Link two neighbouring battery cells in series. Their poles are flat, 18 mm in diameter with M6 threads, level with each other and 50.5 mm apart; take the midpoint between them as datum. The spacing can be off by a few tenths, since cells swell and are packed with film between them. An M6 screw with a 10.8 mm lock washer clamps each end.

In line with this link the next one begins at a pole another 50.5 mm on, and the two must never touch. The link carries 52 A for hours and 73 A at peak, in a closed housing where heat is unwelcome. Some damp gets in. The robot vibrates, but the cells are held firmly. Yearly need: 360.

Low loss at 73 A points to copper. A flat bar 20 x 2 mm is laser cut, tumbled to remove burrs and tinned against damp.

The width slightly exceeds the 18 mm pole, so the full pole face makes contact. The narrowest section, beside a hole, is (20 - 6.6) x 2 = 26.8 mm², which gives 2.7 A/mm² at peak. Over 50.5 mm the bar has about 22 microohms and turns 0.12 W into heat, which is negligible.

The holes are 6.6 mm, so each M6 screw has 0.6 mm of play for cells that don't sit exactly at pitch. They are still covered by the 10.8 mm washers.

The ends are full rounds about the holes. That makes the bar 70.5 mm long, leaves 30.5 mm of air to the next link, and puts no corners near it.

The part in FreeCAD (millimetres):

```python
"""Busbar."""

import FreeCAD as App
import Part
from FreeCAD import Vector

CELL_T = 50
SEPARATOR = (156, 112, 0.5)
CELL_PITCH = CELL_T + SEPARATOR[2]
BUSBAR_W, BUSBAR_T = 20, 2
CLEAR = {3: 3.4, 3.5: 3.8, 4: 4.5, 5: 5.5, 6: 6.6, 8: 9}  # clearance holes

r = BUSBAR_W / 2
y = CELL_PITCH / 2
outline = Part.Wire([
    Part.LineSegment(Vector(r, -y, 0), Vector(r, y, 0)).toShape(),
    Part.Arc(Vector(r, y, 0), Vector(0, y + r, 0), Vector(-r, y, 0)).toShape(),
    Part.LineSegment(Vector(-r, y, 0), Vector(-r, -y, 0)).toShape(),
    Part.Arc(Vector(-r, -y, 0), Vector(0, -y - r, 0), Vector(r, -y, 0)).toShape(),
])
bar = Part.Face(outline).extrude(Vector(0, 0, BUSBAR_T))

for hole_y in (y, -y):
    bar = bar.cut(Part.makeCylinder(CLEAR[6] / 2, BUSBAR_T + 2, Vector(0, hole_y, -1)))

result = bar
Part.show(result)
```
